Design the rear landing pad of a hand-launched survey aircraft. Two front pads touch the ground at z 0, and their soles end at y 350 (y runs aft from the nose, z up). This third pad sits on the centreline under the rear body and should let the aircraft stand 2 to 3 degrees nose up.

The belly there is almost flat across: 15 mm to either side it is only 0.6 mm higher. Along the centreline it climbs from z 38.8 at y 826 to z 43.9 at y 891. A hatch that must drop freely ends at y 800, and a joint that comes apart lies at y 905, so stay between y 805 and 900.

The pad carries about 7 N at rest and 125 N at touchdown, with some sliding in either direction, on wet or stony ground. Yearly need: 2,000.

The standing angle sets the height. With the sole at z 23 and its rear end at y 884, the aircraft tips 23 / (884 - 350), or 2.5 degrees.

That leaves 17 to 20 mm of foam under the belly, enough to squash. I mould it in EVA foam, because the top must follow a sloping, slightly curved belly and the ends need ramps. The sole is 26 x 42 mm; 125 N on it is a little over 0.1 MPa.

The front ramp rises 11 mm over 16 mm, gently enough to ride over stubble. The rear one takes only 7 mm, because the joint is near. Above the ramps the pad is 30 mm wide and widens slightly to the belly, which gives a broad glue face. The whole pad stays between y 824 and 893, clear of hatch and joint. It has no cross holes: no pin, cord or lead needs a way through, and the pad is held by glue alone. Holes would only cost the mould slides, and without them it needs none.

CAD program (FreeCAD, mm):

```python
"""Rear cushion."""

import math
import FreeCAD as App
import Part
from FreeCAD import Vector

LENGTH, NOSE_JOINT, NOSE_Z = 1248, 38, 86
TAIL_FRONT = 905
BODY = [
    (NOSE_JOINT, 36, 50, 122, NOSE_Z, 2.0, 2.0),
    (60, 49, 42, 134, 87, 2.15, 2.2),
    (100, 65, 33, 150, 88, 2.4, 2.6),
    (142, 76, 26, 160, 88, 2.5, 2.9),
    (190, 85, 22, 167, 88, 2.6, 3.2),
    (240, 91, 20, 172, 88, 2.7, 3.4),
    (320, 95, 19, 175, 90, 2.8, 3.6),
    (420, 96, 19, 175, 92, 3.0, 3.7),
    (520, 90, 19, 172, 95, 3.2, 3.7),
    (590, 84, 20, 169, 97, 3.2, 3.6),
    (680, 76, 27, 164, 98, 3.2, 3.4),
    (766, 67, 34, 158, 98, 3.1, 3.2),
    (TAIL_FRONT, 53, 45, 149, 98, 3.0, 3.0),
    (1040, 40, 56, 139, 97, 2.8, 2.8),
    (1188, 26, 69, 128, 96, 2.6, 2.6),
    (1225, 21, 74, 122, 95, 2.4, 2.4),
    (1242, 13, 81, 110, 95, 2.2, 2.2),
    (LENGTH, 3, 91, 98, 94.5, 2.0, 2.0),
]
REAR_CUSHION_Z, REAR_CUSHION_SOLE, REAR_CUSHION_TOP = 23, (842, 884), (826, 891)


def bisect(values, at):
    """How many of the rising values lie at or below this one."""
    return sum(1 for value in values if value <= at)


def accumulate(steps):
    """The running total of the steps, from zero."""
    run = [0]
    for step in steps:
        run.append(run[-1] + step)
    return run


def between(rows, at):
    """The row at a station, on curves that pass through the given rows and never overshoot them."""
    steps = [b[0] - a[0] for a, b in zip(rows, rows[1:])]
    rates = [[(v - u) / h for u, v in zip(a, b)] for a, b, h in zip(rows, rows[1:], steps)]
    slopes = [rates[0], *([2 * p * q / (p + q) if p * q > 0 else 0 for p, q in zip(a, b)] for a, b in zip(rates, rates[1:])), rates[-1]]
    k = min(max(bisect([row[0] for row in rows], at) - 1, 0), len(steps) - 1)
    t, h = (at - rows[k][0]) / steps[k], steps[k]
    return tuple((1 + 2 * t) * (1 - t) ** 2 * a + t * (1 - t) ** 2 * h * p + t * t * (3 - 2 * t) * b + t * t * (t - 1) * h * q
                 for a, b, p, q in zip(rows[k], rows[k + 1], slopes[k], slopes[k + 1]))


def spread(rows, count, start, end):
    """So many rows at even steps along the skin, since a loft through uneven sections bulges."""
    fine = [between(rows, start + (end - start) * k / 600) for k in range(601)]
    run = accumulate(math.hypot(b[0] - a[0], max(abs(v - u) for u, v in zip(a[1:4], b[1:4]))) for a, b in zip(fine, fine[1:]))
    return [fine[0], *(fine[bisect(run, run[-1] * k / (count - 1))] for k in range(1, count - 1)), fine[-1]]


def lean(depth, angle):
    return abs(depth) * math.tan(math.radians(angle))


def spline(points, start, end):
    """A smooth cubic through points at unit parameter steps, with the given end derivatives."""
    last = len(points) - 1
    factors, terms = [0.0], [start]
    for i in range(1, last):
        factor = 1 / (4 - factors[-1])
        terms.append(((points[i + 1] - points[i - 1]) * 3 - terms[-1]) * factor)
        factors.append(factor)
    slopes = [end]
    for factor, term in zip(reversed(factors), reversed(terms)):
        slopes = [term - slopes[0] * factor, *slopes]
    poles = [points[0], points[0] + start * (1 / 3)]
    for i in range(1, last):
        poles.append(points[i] * 2 - points[i + 1] + (slopes[i] * 2 + slopes[i + 1]) * (1 / 3))
    poles += [points[-1] - end * (1 / 3), points[-1]]
    curve = Part.BSplineCurve()
    curve.buildFromPolesMultsKnots(poles, [4] + [1] * (last - 1) + [4], [float(i) for i in range(last + 1)], False, 3)
    return curve


def body_wire(row, draft=1.2):
    """A section of the body. Both halves lean in from the centre seam, which is their parting."""
    y, half, belly, back, widest, above, below = row
    fine = []
    for k in range(401):
        across, up = math.sin(k * math.pi / 400), math.cos(k * math.pi / 400)
        power, high = (above, back - widest) if up > 0 else (below, widest - belly)
        x = half * abs(across) ** (2 / power) if 0 < k < 400 else 0
        fine.append(Vector(x, y, widest + (high - lean(x, draft)) * math.copysign(abs(up) ** (2 / power), up)))
    run = accumulate((b - a).Length for a, b in zip(fine, fine[1:]))
    points = [fine[0]]
    for k in range(1, 14):
        s = run[-1] * k / 14
        i = bisect(run, s) - 1
        points.append(fine[i] + (fine[i + 1] - fine[i]) * ((s - run[i]) / (run[i + 1] - run[i])))
    points.append(fine[-1])
    ways = [Vector(way, 0, -lean(1, draft)).normalize() * (run[-1] / 14) for way in (1, -1)]
    left = spline(points, *ways).toShape()
    return Part.Wire([left, left.mirror(Vector(0, 0, 0), Vector(1, 0, 0))])


def oblong(u0, u1, v0, v1, radius, z):
    """A closed rectangle with rounded corners, level at z."""
    r, m = radius, radius * (1 - math.sqrt(0.5))
    bends = [
        ((u0, v0 + r), (u0 + m, v0 + m), (u0 + r, v0)),
        ((u1 - r, v0), (u1 - m, v0 + m), (u1, v0 + r)),
        ((u1, v1 - r), (u1 - m, v1 - m), (u1 - r, v1)),
        ((u0 + r, v1), (u0 + m, v1 - m), (u0, v1 - r)),
    ]
    bends = [[Vector(u, v, z) for u, v in bend] for bend in bends]
    edges = []
    for (start, middle, end), following in zip(bends, [*bends[1:], bends[0]]):
        edges.append(Part.Arc(start, middle, end).toShape())
        if (following[0] - end).Length > 1e-6:
            edges.append(Part.LineSegment(end, following[0]).toShape())
    return Part.Wire(edges)


def body_skin(start, end, count):
    return Part.makeLoft([body_wire(row) for row in spread(BODY, count, start, end)], True, False, False, 8)


def cushion(x, floor, wide, sole, top, ramp):
    """Ramps rise from both ends of the sole to a steep rim that meets the belly."""
    ends = [oblong(x - wide / 2 + 2, x + wide / 2 - 2, *sole, wide / 2 - 3, floor),
            oblong(x - wide / 2, x + wide / 2, *top, wide / 2 - 1, floor + ramp),
            oblong(x - wide / 2 - 1, x + wide / 2 + 1, top[0] - 4, top[1] + 4, wide / 2, floor + ramp + 30)]
    return Part.makeLoft(ends, True, True)


pad = cushion(0, REAR_CUSHION_Z, 30, REAR_CUSHION_SOLE, REAR_CUSHION_TOP, 11)
pad = pad.cut(body_skin(810, TAIL_FRONT, 6))

result = pad
Part.show(result)
```
